The floating middle piece of a small coupling. It passes 1.2 N m both ways at up to 60 rpm between two aluminium ends whose axes may lie 0.25 mm apart, and it must do so without play, also when warm.

With z = 0 on the lower end's face: a rib 5 ±0.02 mm wide and 3 mm high rises from it across a 25 mm diameter. The upper end's face is at z = 7.5. From it an equal rib hangs down to z = 4.5, at right angles to the first, across 23 mm. An 8 mm shaft passes right through the middle. The parts need up to 0.5 mm of freedom in height.

The fixed parts leave a 31 mm bore to lift it out through. It may wear, but should last a year between services. 600 a year, plus spares.

Two crossed slots let the disc slide on both ribs, so this is the part that should wear, and acetal slides well on aluminium. I mill it from plate, 25 mm across and 7 mm thick, which leaves the 0.5 mm of height free.

The slots are 4.95 ±0.02 mm wide, nominally 0.05 mm tighter than the ribs: a greased push fit with no play, also when warm. At the loosest limits only 0.01 mm of that is left, and about 25 °C of warming uses it up, so a few micrometres of play may then appear. They are 3.2 mm deep, so the ribs never bottom. Together they take 6.4 of the 7 mm, but they cross inside the 9 mm bore, so no thin web is left between them. Under each slot 3.8 mm of acetal remains. The bore also gives the shaft 0.5 mm all round.

At 1.2 N m each end of the shorter rib pushes with about 80 N on 7.5 × 1.9 mm, close to 6 MPa, low for acetal. Wear over a year is to be tested.

The model, in build123d:

```python
"""Coupling disc."""

from build123d import *

LEAD = 0.3  # lead-in of holes and small ends
SHAFT_D = 8
COLLAR_D = 25
DISC_T = 7
SHAFT_ROOM_D = SHAFT_D + 1
TENON_W, TENON_H = 5, 3
SLOT_W, SLOT_H = TENON_W - 0.05, TENON_H + 0.2
UP = (Align.CENTER, Align.CENTER, Align.MIN)
DOWN = (Align.CENTER, Align.CENTER, Align.MAX)


def mouths(plane, points, d, depth=None, lead=LEAD):
    """Holes with a lead-in, into the part from a plane."""
    with Locations(plane), Locations(*points):
        Hole(d / 2, depth)
        Cone(d / 2, d / 2 + lead, lead, align=DOWN, mode=Mode.SUBTRACT)


def top_at(z):
    return Plane.XY.offset(z)


def underside_at(z):
    """Faces down; x is kept, so y is mirrored."""
    return Plane((0, 0, z), x_dir=(1, 0, 0), z_dir=(0, 0, -1))


def end_edges(part):
    by_height = part.edges().group_by(Axis.Z)
    return by_height[0] + by_height[-1]


with BuildPart() as disc:
    Cylinder(COLLAR_D / 2, DISC_T, align=UP)
    chamfer(end_edges(disc), LEAD)
    for face, angle in ((top_at(DISC_T), 0), (underside_at(0), 90)):
        mouths(face, [(0, 0)], SHAFT_ROOM_D)
        with BuildSketch(face.location * Rot(0, 0, angle) * Plane.YZ.location):
            Polygon((0, 0), (0, -SLOT_H), (SLOT_W / 2, -SLOT_H), (SLOT_W / 2, -LEAD), (SLOT_W / 2 + LEAD, 0), align=None)
            mirror(about=Plane.YZ)
        extrude(amount=COLLAR_D, both=True, mode=Mode.SUBTRACT)

result = disc.part
```
